Joins a gripper and its winch to a robot flange. Datum: centre of the flange face, z into the arm, y to the rear.

- Flange: 63 mm across; four M6 on a 50 mm circle at 45 degrees; 6 mm dowel at (0, -25). Screws take 6 N m, each in a steel sleeve 9 mm across and 4 long with a 10.8 x 0.8 head.
- Centring spigot: 10 mm pilot on the axis, reaching to z = -2.95.
- Stem head, from below: 22 mm round, flats 11 apart in y, top at z = -3.
- Winch hood on z = 0: 40 wide about x = -11.5, y = 39 to 134. Its 5.5 mm tenons, 1.5 long, and 3.5 mm screws stand at x = -33.5 and 10.5, y = 46 and 90.
- Motor under the hood: gearbox 32 wide, y = 42 to 88, down to z = -6; round can behind it to y = 131, down to -7.45.
- Line pull: 100 N from (-82, 60, 30) toward (-21, -14, -35).
- Nothing below z = -15. Ten a year.

The line pulls on the winch far from the flange, so disc and tongue are one piece, 6 mm thick, printed solid in PETG. It is printed flange side down, which puts the layers along the tongue.

The motor reaches below the mounting face, so the tongue opens into a tray, 6.8 mm deep under the gearbox and 8.4 under the can. That leaves 0.8 and 0.95 mm of air. A 1.6 mm floor and 1.5 mm walls close the hood from below, and the lowest point is z = -10.

The flange screws would crush plastic, so their holes are sized for the steel sleeves, which bear on the flange. A flatted pocket 3 mm deep, with 0.1 mm of play, keeps the stem from turning. The hood's tenons drop into 6.2 mm seats, and its screws pass through 4.2 mm holes from below. The seats for dowel and spigot are reamed, because they set the gripper's position.

The model, in CadQuery:

```python
"""Adapter. The disc, with the tongue that carries the winch; z = 0 bears on the tool flange."""

import cadquery as cq

FLANGE_D = 63
BOLT_CIRCLE = 50
DOWEL_D = 6
BREAK = 0.3
DISC_T = 6
BOLT_SINK_D, BOLT_SINK = 11, 2
SLEEVE_D = 9
SLEEVE_HEAD = 0.8
PILOT_D = 10
KEY_D = 22
KEY_W = 11
HEAD_H = 3
KEY_PLAY = 0.1
PLAY = 0.3
WINCH_X = -11.5
DRUM_Y = 57
GEAR_W = 32
GEAR_L = 46
GEAR_NOSE = 15
CAN_L = 31
ENCODER_L = 12
HOOD_W = 40
HOOD_FRONT = 39
HOOD_REAR = 134
HOOD_CORNER = 3
COLUMN_D = 8
COLUMN_GRID = (44, 44)
COLUMN_Y = 68
TENON_SEAT_D = 6.2
TENON_L = 1.5
HOOD_CLEAR = 4.2
TONGUE_ROOT = (23, 20)  # where the tongue's right edge leaves the disc
TRAY_DEEP = (6.8, 8.4)  # the motor hangs down into a tray in the tongue: its depth under the gearbox and under the can
TRAY_PLAY, TRAY_WALL, TRAY_CORNER, FLOOR_T = 0.7, 1.5, 2.5, 1.6


def key_outline(play):
    """The stem's head, with play all round: a round with two flats."""
    return cq.Sketch().circle(KEY_D / 2 + play).rect(2 * KEY_D, KEY_W + 2 * play, mode="i").clean()


def corners(grid, x, y):
    """The corners of a rectangle about x, y."""
    return [(x + across * grid[0] / 2, y + along * grid[1] / 2) for across in (-1, 1) for along in (-1, 1)]


def column_places():
    return corners(COLUMN_GRID, WINCH_X, COLUMN_Y)


def tray(wall=0, floor=0):
    """The room for the motor in the adapter's tongue or, with wall and floor, the tray round it."""
    rear = DRUM_Y - GEAR_NOSE + GEAR_L + CAN_L + ENCODER_L
    gearbox, can = (
        cq.Workplane("XY")
        .center(WINCH_X, rear - length / 2)
        .rect(GEAR_W + 2 * (TRAY_PLAY + wall), length + 2 * (TRAY_PLAY + wall))
        .extrude(-deep - floor)
        .edges("|Z")
        .fillet(TRAY_CORNER + wall)
        for length, deep in zip((GEAR_L + CAN_L + ENCODER_L, CAN_L + ENCODER_L), TRAY_DEEP)
    )
    return gearbox.union(can)


left, right = (WINCH_X + hand * (COLUMN_GRID[0] + COLUMN_D) / 2 for hand in (-1, 1))
front, rear = COLUMN_Y - COLUMN_GRID[1] / 2, COLUMN_Y + (COLUMN_GRID[1] + COLUMN_D) / 2

disc = cq.Workplane("XY").circle(FLANGE_D / 2).extrude(-DISC_T).edges("%CIRCLE").chamfer(BREAK)
tongue = (  # behind the wrist
    cq.Workplane("XY")
    .polyline([(1 - FLANGE_D / 2, 0), TONGUE_ROOT, (right, front), (right, rear), (left, rear), (left, front)])
    .close()
    .extrude(-DISC_T)
    .edges("|Z")
    .edges(">Y")
    .fillet(COLUMN_D / 2)
)
hood = (
    cq.Workplane("XY")
    .center(WINCH_X, (HOOD_FRONT + HOOD_REAR) / 2)
    .rect(HOOD_W, HOOD_REAR - HOOD_FRONT)
    .extrude(-DISC_T)
    .edges("|Z")
    .fillet(HOOD_CORNER)
)
key = cq.Workplane("XY", origin=(0, 0, -DISC_T)).placeSketch(key_outline(KEY_PLAY)).extrude(HEAD_H)

part = disc.union(tongue.union(hood)).cut(key)
part = part.newObject(part.faces("<Z").val().innerWires()[0].Edges()).chamfer(BREAK)
part = part.union(tray(TRAY_WALL, FLOOR_T)).cut(tray())
part = part.newObject(part.faces(">Z").val().innerWires()[0].Edges()).chamfer(BREAK)

result = (
    part.pushPoints([(0, 0)])
    .cskHole(PILOT_D, PILOT_D + 2 * BREAK, 90)
    .pushPoints([(0, -BOLT_CIRCLE / 2)])
    .cskHole(DOWEL_D, DOWEL_D + 2 * BREAK, 90)
    .pushPoints(column_places())
    .cboreHole(HOOD_CLEAR, TENON_SEAT_D, TENON_L + PLAY)
    .copyWorkplane(cq.Workplane("YX", origin=(0, 0, -DISC_T)))
    .polarArray(BOLT_CIRCLE / 2, 45, 360, 4)
    .cboreHole(SLEEVE_D + 0.2, BOLT_SINK_D, BOLT_SINK + SLEEVE_HEAD)
)
```
